A gloved hand turns a winch crank by this part, which must spin freely so that the palm is not rubbed. It runs on a steel pin that stands out from the crank arm: 12 mm in diameter, with a head 18 mm across and 4 mm high whose underside is 88.8 mm from the arm. The head must be sunk out of the hand's way, the push is up to 200 N, and the crank lives outdoors in sun and rain. The yearly need is 50,000, and the crank's outer circle leaves up to 40 mm of radius for it.

Polypropylene needs no paint, does not rust and runs on a steel pin without grease; black suits the sun. It is injection moulded along its axis.

The length of 93 mm takes a gloved hand. The diameter swells from 28 mm at the ends to about 31 mm in the middle, which keeps the hand centred.

A solid body would cool slowly and sink. So four pockets, open towards the arm, leave a skin, four ribs and a 1.6 mm liner round the pin. The cores come from both ends: the pockets from the arm's side, the bore from the outer side, each with 0.5 degrees of draft.

The draft widens the bore outwards, so only its narrow end, 12.3 mm, fits the shank. At the far end the pin's head guides the grip in a recess 5 mm deep, which also hides it. The 88 mm to the recess floor leaves 0.8 mm of end play.

CAD program (CadQuery, mm):

```python
"""Grip."""

from math import radians, tan
import cadquery as cq

GRIP_L = 93
GRIP_END_D = 28
GRIP_D = 31.5
GRIP_MOUTH = 18.5
GRIP_RECESS = 5
GRIP_CORE_D, GRIP_WEB, GRIP_LINER, GRIP_RIB, DRAFT = 24.5, 3, 1.6, 1.2, 0.5
PIN_D = 12
PIN_PLAY = 0.3
PIN_HEAD_D = 18


def grip_core():
    """The pockets between skin, ribs and the liner round the pin; they open toward the arm."""
    depth = GRIP_L - GRIP_RECESS - GRIP_WEB
    pockets = []
    for z in (0, depth):
        lean = z * tan(radians(DRAFT))
        centre = GRIP_RIB / 2 + lean + GRIP_CORE_D / 2
        pocket = (
            cq.Sketch()
            .circle(GRIP_CORE_D / 2 - lean)
            .circle((PIN_D + PIN_PLAY) / 2 + GRIP_LINER + lean, mode="s")
            .push([(centre, centre)])
            .rect(GRIP_CORE_D, GRIP_CORE_D, mode="i")
            .reset()
            .vertices()
            .fillet(0.7)
        )
        pockets.append(pocket.moved(cq.Location(cq.Vector(0, 0, z))))
    core = (
        cq.Workplane("XY")
        .placeSketch(*pockets)
        .loft(ruled=True)
        .faces(">Z")
        .edges()
        .fillet(0.6)
    )
    return [core.rotate((0, 0, 0), (0, 0, 1), turn) for turn in range(0, 360, 90)]


def grip_bore():
    """It fits the pin's shank by the arm, and the pin's head at the outer end."""
    bore, floor = (PIN_D + PIN_PLAY) / 2, GRIP_L - GRIP_RECESS
    return (
        cq.Workplane("XZ")
        .polyline([
            (0, 0),
            (bore, 0),
            (bore + floor * tan(radians(DRAFT)), floor),
            ((PIN_HEAD_D + PIN_PLAY) / 2, floor),
            (GRIP_MOUTH / 2, GRIP_L),
            (0, GRIP_L),
        ])
        .close()
        .revolve(360, (0, 0, 0), (0, 1, 0))
        .edges("%CIRCLE")
        .edges(cq.selectors.RadiusNthSelector(-2))
        .fillet(0.4)
    )


cores = [*grip_core(), grip_bore()]
section = (
    cq.Sketch()
    .polygon([
        (0, 0),
        (GRIP_END_D / 2, 0),
        (GRIP_D / 2, GRIP_L / 2),
        (GRIP_END_D / 2, GRIP_L),
        (0, GRIP_L),
        (0, 0),
    ])
    .vertices(">X")
    .fillet(200)
)
grip = (
    cq.Workplane("XZ")
    .placeSketch(section)
    .revolve(360, (0, 0, 0), (0, 1, 0))
    .edges(">Z")
    .fillet(1)
)
for core in cores:
    grip = grip.cut(core)

result = grip
```
